The legs of a wooden walking toy swing on one 2 mm steel rod that crosses the body. On each side a bearing on the outside of the side plate carries this rod.

- The side plate is 3 mm plywood and may be given any holes the bearing needs. From the rod's axis it extends 4.75 mm down and 17.75 mm up.
- The rod must slide through by hand and turn freely. Its position on the plate must not depend on how well a child lines things up.
- A loose sleeve on the rod runs against the bearing's outer face, which must lie 6 mm out from the plate.
- The leg puts up to 10 N across the rod, about 12 mm beyond that face.
- A crank disc turns behind it; its rim comes no nearer than 17 mm to the rod's axis.
- Yearly need: 60,000.

Left to run in the plywood alone, the rod would have 3 mm of bearing. A moulded ABS strip with a spigot gives it about 8 mm: 6 mm outside the plate and 2.5 mm within it, less the chamfers.

The spigot, 4.2 mm across, enters a hole in the plate and sets the rod's position, so the screws only clamp and stop the strip turning. They are 2.2 mm tapping screws from inside the plate, in 1.65 mm pilots 10 and 15 mm above the rod. A third pilot at 5 mm stays empty.

The strip is 20 mm long and 5 mm wide, which fits the plate's height and leaves 1.4 mm of wall round the 2.2 mm bore. All holes run one way, so plain core pins form them, and the walls have 0.6 degrees of draft to release. A 0.3 mm chamfer at both ends of the bore leads the rod in.

CAD program (build123d, mm):

```python
"""Hip strip. The origin lies on the rod's axis at the plate's outer face; x points up the plate, and z outward."""

from math import radians, tan
from build123d import *

LOW = (Align.CENTER, Align.CENTER, Align.MIN)
DRAFT = 0.6  # degrees, on moulded walls
LEAD_IN = 0.3
PLAY = 0.2  # of the rod in its bore
PIN_D = 2
PIVOT_D = PIN_D + PLAY
STRIP_W, STRIP_T, STRIP_PITCH, STRIP_HOLES = 5, 6, 5, 4
SPIGOT_D, SPIGOT_L = 4.2, 2.5  # centres the strip in the side plate
SMALL_PILOT = 1.65


def lean(height):
    return height * tan(radians(DRAFT))


def core_hole(d, depth):
    """A moulded hole that runs up from each current location and narrows to d."""
    Cone(d / 2 + lean(depth), d / 2, depth, align=LOW, mode=Mode.SUBTRACT)


span = (STRIP_HOLES - 1) * STRIP_PITCH
with BuildPart() as strip:
    with BuildSketch():
        with Locations((span / 2, 0)):
            SlotCenterToCenter(span, STRIP_W)
    extrude(amount=STRIP_T, taper=DRAFT)
    with BuildSketch():
        Circle(SPIGOT_D / 2)
    extrude(amount=-SPIGOT_L, taper=DRAFT)
    chamfer(strip.edges().sort_by(Axis.Z)[0], LEAD_IN)
    Hole(PIVOT_D / 2)  # the hip rod slides through, and its two collars locate it
    with Locations([(k * STRIP_PITCH, 0) for k in range(1, STRIP_HOLES)]):
        core_hole(SMALL_PILOT, STRIP_T)
    chamfer([e for e in strip.edges().filter_by(GeomType.CIRCLE) if e.radius < PIVOT_D / 2 + 0.01], LEAD_IN)

result = strip.part
```
